- This joint carries the right leg of a robot's folding frame and lets it swing fore and aft.
- Datum: the pivot axis, midway between the cheeks of a steel fork that are 46 mm apart.
- Pivot: an 8 mm shoulder screw. The inboard cheek is 23 from the datum; a thrust bush presses from 18.5 outboard with 1,200 N.
- Two friction washers, 27 × 15 × 3 mm, turn with this part, and each must stand 0.5 mm proud.
- Fork web: 24 wide, inner face 36 from the axis, 40° below the rearward horizontal. A plunger with a 5 mm pin and 8 mm stroke comes through its middle, its body 35.8 from the axis.
- Leg: a 22 mm tube that starts 22 from the datum, in a plane rising rearward at 47.5°, leaning 19° inboard. An M4 bolt crosses it fore and aft, 32 from its end.
- Swing: 40° back and 50° forward, locked at both ends and in use, with a hard stop at each end.
- Load: 21 N m about the pivot.
- 100 a year, indoors and on damp car parks.

A leaning socket, a hub and a toothless sector in one piece would need a mould with several slides. At 100 a year, sintered PA12 gives the shape directly, printed with the pivot's bore upright.

The hub is 40.5 mm long, so with both washers proud it just fills the 41.5 mm between cheek and bush. Each end has a seat 27.3 wide and 2.5 deep for a washer. The bore is 8.3.

A 20 mm wide sector of 35 mm radius passes the web with 1 mm to spare. Three 5.3 mm holes in it take the plunger. The pin enters 7.2 mm, at a mean radius of 31.4, so 21 N m presses with 669 N over 36 mm², or 19 MPa, which PA12 bears. Lugs out to 42 mm radius meet the web at both ends of the swing and spare the pin.

The leg's socket is 46 deep and 22.3 wide in a 30 mm boss, with flat seats for the cross bolt.

The model, in build123d:

```python
"""Right foot. The origin is the datum; X rises rearward at 47.5 degrees, in the leg's plane, and Z points inboard along the pivot."""

import math
from build123d import *

UP = (Align.CENTER, Align.CENTER, Align.MIN)
CLEAR = {2.2: 2.4, 2.9: 3.2, 3: 3.4, 3.5: 3.8, 4: 4.5, 5: 5.5, 6: 6.6, 8: 8.5}  # clearance holes
LEAD_IN = 0.5
TRAY_X = 152
WISH_SLOPE = 47.5
FOOT_RANGE = (-40, 50)
LEG_SPLAY = 19
LEG_D = 22
LEG_FROM = 22
LEG_SOCKET_D, LEG_SOCKET_L, LEG_PLAY, LEG_BOLT, LEG_BOLT_SEAT = 30, 46, 0.3, 32, 17
CLEVIS_T = 4
CLEVIS_W = 54
CLEVIS_WEB = 36
CLEVIS_HALF = 12
FOOT_LOCK = -40
FOOT_X = TRAY_X + CLEVIS_W / 2
FOOT_HUB_D = 31
FOOT_W = 40.5
SECTOR_R = 35
SECTOR_W = 20
LUG_R = 42
PLUNGER_PIN = 5
PLUNGER_STROKE = 8
PIN_D = 8
RUN = 0.3
WASHER_SEAT = (27.3, 2.5)
HINGE_GAP = 0.5


def polar(r, angle, at=(0, 0)):
    return (at[0] + r * math.cos(math.radians(angle)), at[1] + r * math.sin(math.radians(angle)))


def leg_frame(side, along):
    """Measured on the pivot's line from the robot's middle: Z runs up the leg, Y toward its front."""
    return Location((0, 0, side * FOOT_X), (0, 90 + side * LEG_SPLAY, 0)) * Pos(0, 0, along)


FOOT_SHIFT = (CLEVIS_W - FOOT_W) / 2 - CLEVIS_T - HINGE_GAP  # the hub lies against the inner cheek; the room beside it is for going in, and then for the thrust bush


def turned(points):
    """A solid of revolution from (radius, height) corners."""
    with BuildPart() as part:
        with BuildSketch(Plane.XZ):
            Polygon(*points, align=None)
        revolve(axis=Axis.Z)
    return part.part


def sector(r0, r1, a0, a1):
    with BuildSketch() as sketch:
        with BuildLine():
            for r in (r0, r1):
                CenterArc((0, 0), r, a0, a1 - a0)
            for a in (a0, a1):
                Line(polar(r0, a), polar(r1, a))
        make_face()
    return sketch.sketch


def hinge_eye(half):
    """The bore of a turning link, with a friction washer's seat at each end, to be subtracted."""
    r, seat, floor = (PIN_D + RUN) / 2, WASHER_SEAT[0] / 2, half - WASHER_SEAT[1]
    end = [(r, floor - LEAD_IN), (r + LEAD_IN, floor), (seat, floor), (seat, half), (0, half)]
    return turned([(x, -z) for x, z in end[::-1]] + end)


def socket(d, floor, depth, lead_in=1):
    """A blind hole with a lead-in, to be subtracted."""
    r, mouth = d / 2, floor + depth
    return turned([(0, floor), (r, floor), (r, mouth - lead_in), (r + lead_in, mouth), (0, mouth)])


side = -1

lock, frame = FOOT_LOCK - WISH_SLOPE, Pos(0, 0, -side * FOOT_X) * leg_frame(side, 0)
hub, holes = Pos(0, 0, -side * FOOT_SHIFT), [lock - turn for turn in (0, *FOOT_RANGE)]
rim = sector(5, LUG_R, holes[2] - 30, 0)
with BuildPart() as part:
    with Locations(frame):
        Cylinder(LEG_SOCKET_D / 2, LEG_FROM + LEG_SOCKET_L, align=UP)
    extrude(rim, amount=SECTOR_W / 2, both=True)
    with BuildSketch():  # the web's track: its ends are the stops
        add(sector(SECTOR_R, LUG_R + 1, holes[2], holes[1]))
        for angle in holes[1:]:
            with Locations(Rot(0, 0, angle) * Pos(CLEVIS_WEB - 2, 0)):
                Rectangle(12, 2 * CLEVIS_HALF, align=(Align.MIN, Align.CENTER))
        Circle(SECTOR_R, mode=Mode.SUBTRACT)
    extrude(amount=SECTOR_W, both=True, mode=Mode.SUBTRACT)
    with Locations(hub):
        Cylinder(FOOT_HUB_D / 2, FOOT_W)
    with Locations(frame * Pos(0, 0, LEG_FROM + LEG_BOLT) * Rot(90, 0, 0)):
        Cylinder(5.5, 2 * LEG_BOLT_SEAT)
        Hole(CLEAR[4] / 2)
    add(frame * socket(LEG_D + LEG_PLAY, LEG_FROM, LEG_SOCKET_L), mode=Mode.SUBTRACT)
    add(hub * hinge_eye(FOOT_W / 2), mode=Mode.SUBTRACT)
    with Locations(*[Rot(0, 0, angle) * Pos(SECTOR_R, 0, 0) * Rot(0, 90, 0) for angle in holes]):
        Hole((PLUNGER_PIN + RUN) / 2, PLUNGER_STROKE + 1)

result = part.part
```
